An airspeed probe on a drone's nose gets knocked and must pull out forward by hand, bringing its two hoses with it, then push back in to the same depth. Design the socket that holds it; 1,000 a year.

Datum is the front end of a bore in the foam nose, 11.2 mm across and 11.9 mm long, which opens into the fuselage behind. Ahead of the datum the bore continues as a groove only 9 mm wide, open above. The probe's foot is a plain 8 mm cylinder. Its rear face must stop 10.9 mm behind the datum. Two barbs project aft from that face, 3.8 mm apart one above the other, each with a 3.5 mm hose. Expect dew, dust and sun.

Holding by grip and letting go under a pull suits rubber. I mould the socket in chloroprene, which stands weather.

It is a tube 11 mm outside and 13 mm long. It must be glued into the foam bore all round, with a flexible glue that does not attack the foam; the bore leaves 0.1 mm for it. The bond holds the socket when the probe is pulled, and also when it is pushed home, since the bore is open behind. The 9 mm groove ahead only sets the socket's place: its foam shoulder is under 1 mm broad, too little to take the pull alone. The bore is 7.6 mm for the 8 mm foot: a 5% stretch that grips without glue. A 0.35 mm chamfer leads the foot in.

The bore stops at 10.9 mm. In the last 2.1 mm only a slot 4.6 mm wide continues, leaving a lip on each side for the foot to stop against.

That slot is upright, like the pair of barbs. Two 3.5 mm hoses at 3.8 mm pitch stand 7.3 mm high, and the slot is 7.6 mm high, so both pass through while still on their barbs.

The model, in FreeCAD:

```python
"""Probe socket. It grips the probe's foot, which stops on two lips; the hoses pass between them."""

import FreeCAD as App
import Part
from FreeCAD import Vector

GLUE = 0.1  # bond line
SCOOP = (22, 42, 17)
SCOOP_AT = (-6, -267, 93)
BED_END = SCOOP_AT[1] + SCOOP[1] / 2 + GLUE
PROBE_L = 83
PROBE_TIP = (-21.5, -318, 96)
FOOT_D = 8
FOOT_GRIP = 0.4
PROBE_SOCKET_D = 11
PROBE_SOCKET_L = 13
HOSE_SLOT = 4.6

bore, depth = FOOT_D - FOOT_GRIP, PROBE_TIP[1] + PROBE_L - BED_END
part = Part.makeCylinder(PROBE_SOCKET_D / 2, PROBE_SOCKET_L)
part = part.cut(Part.makeCylinder(bore / 2, depth))
part = part.makeChamfer(0.35, [e for e in part.Edges if e.BoundBox.ZMax < 0.01])

slot = Part.makeBox(HOSE_SLOT, FOOT_D, PROBE_SOCKET_L, Vector(-HOSE_SLOT / 2, -FOOT_D / 2, 0))
slot = slot.common(Part.makeCylinder(bore / 2, PROBE_SOCKET_L))
part = part.cut(slot).removeSplitter()

result = part
Part.show(result)
```
